The sliding end of a telescopic tool bar on a field implement. It carries a 100 kg module and moves it sideways. Distances are from the machine's centre line.

- The fixed bar has an opening 108 × 188 mm (height upright) and its mouth at 1,290 mm
- Adjustable pads guide all four sides, in rings at 700 and 1,230 mm, with a second pad under the bar at 1,170 mm; their tips are 24 mm wide and press with up to 6 kN each in normal work, jolts included
- Travel from the normal position: 150 mm in, 300 mm out; both rings stay engaged, and left and right ends never meet
- The outer end, with its 4 mm closing plate, lies at 2,500 mm in the normal position
- The module's clamp fits a bar 100 mm deep and 180 mm high, at up to 1,950 mm; the module's weight acts 0.7 m behind the bar
- Double the weights for jolts
- Lugs and a sign post are welded on top; a hydraulic cylinder pushes the lugs outward with up to 21 kN, 185 mm above the bar's middle
- 40 a year, outdoors

The module hangs well behind the bar, so the piece must resist twist as much as bending. That calls for a closed section, and the clamp and pads already suit a stock 180 × 100 mm tube, with 4 mm of space all round for the pads.

Fully out, bending at the outer ring is about 2.0 kNm with jolts. Over a section modulus of 146 cm³ that is 14 MPa, and the twist adds about 7 MPa of shear. If the end runs against an obstacle, the cylinder's push adds 21 × 0.185 = 3.9 kNm: 5.9 kNm in all, or 40 MPa. Strength is ample. The 6 mm wall is there for the pads, which press on small spots of the flat sides. Against an obstacle the inner ring's upper pad presses with 5.9 / 0.53 = 11 kN. The wall may take a slight dent there, but gives way only at some 20 kN (2π × 355 × 6² / 4). Near the mouth the weights come on top, 11 + 3 = 14 kN, but two lower pads share them.

The length is 2,150 mm. In the normal position the tail lies at 346 mm; fully out it is at 646, still 42 mm past the inner pads' tips. Fully in it stops 196 mm short of the centre line.

S355 welds well to the lugs and post. A square saw cut at each end is all the shaping it needs, and powder coat follows welding.

The model, in CadQuery:

```python
"""Bar end. The telescopic end; y runs outward from its tail."""

import cadquery as cq

BAR_H = 180
BAR_W = 100
BAR_WALL = 6
WING_L = 2150


def hollow(width, height, wall, length):
    """A cold-formed hollow section to EN 10219."""
    outer = (
        cq.Workplane("XZ")
        .rect(width, height)
        .extrude(-length)
        .edges("|Y")
        .fillet(2 * wall)
    )
    inner = (
        cq.Workplane("XZ")
        .rect(width - 2 * wall, height - 2 * wall)
        .extrude(-length)
        .edges("|Y")
        .fillet(wall)
    )
    return outer.cut(inner)


result = hollow(BAR_W, BAR_H, BAR_WALL, WING_L)
```
